One cooler block serves a screw compressor's oil and its compressed air. It has 26 flat tubes, all alike: 18 for oil, 7 for air and a blank one between them. That makes 10,400 a year.

Seen from the block's middle, a tube plate 4 mm thick begins at 175 mm on either side. Its slots are 4.1 x 50.1 mm, with corners rounded to 1.65 mm, 14 mm apart, and the tube must stand a little way into the header beyond, where 16 mm are free. Between the tubes lie folded fins, 10 mm high and 50 mm deep, which must touch the flat sides over their whole area. Fins and plates bring the brazing filler, and the furnace leaves all the metal soft. Inside there are up to 10 bar and 105 °C. The oil, 13.5 l/min, goes through nine tubes and comes back through the other nine. A fan blows room air through the fins.

A flat tube gives the fins a broad seat, but 10 bar would blow a plain one up. With 1.3 mm walls and one opening 47.4 mm wide, bending would reach 1.0 × 47.4² / (2 × 1.3²) = 665 MPa. So webs tie the two sides together and form eight ports, each 4.8 x 1.4 mm. The same sum then gives 6.8 MPa, which even soft aluminium carries.

Such a section can only be extruded. At 10,400 tubes a year, nearly 3.8 km, the die is soon paid for. The alloy is 6063, which extrudes easily and can be brazed; the filler comes with fins and plates, so the tube needs no cladding.

Outside it is 4 x 50 mm with rounded edges, to fit the slots. It is sawn to 362 mm, so each end stands 2 mm beyond its tube plate. Nine tubes offer 9 × 51.9 = 467 mm², and the oil moves at 225,000 / 467 = 480 mm/s.

The model, in FreeCAD:

```python
"""Cooler tube."""

import FreeCAD as App
import Part
from FreeCAD import Vector

CORE_L = 350
CORE_DEPTH = 50
TUBE_W = 4
TUBE_WALL = 1.3
TUBE_PORTS = 8
TUBE_PLATE_T = 4

TUBE_HALF = CORE_L / 2 + TUBE_PLATE_T + 2


def rounded_bar(z, w, h, r):
    """A bar along X, centred at height z, with its four long edges rounded."""
    bar = Part.makeBox(2 * TUBE_HALF, w, h, Vector(-TUBE_HALF, -w / 2, z - h / 2))
    return bar.makeFillet(r, [e for e in bar.Edges if e.Length > CORE_L])


pitch = (CORE_DEPTH - TUBE_WALL) / TUBE_PORTS
skin = rounded_bar(0, TUBE_W, CORE_DEPTH, 1.6)
ports = [
    rounded_bar((k - (TUBE_PORTS - 1) / 2) * pitch, TUBE_W - 2 * TUBE_WALL, pitch - TUBE_WALL, 0.5)
    for k in range(TUBE_PORTS)
]
tube = skin.cut(ports)

result = tube
Part.show(result)
```
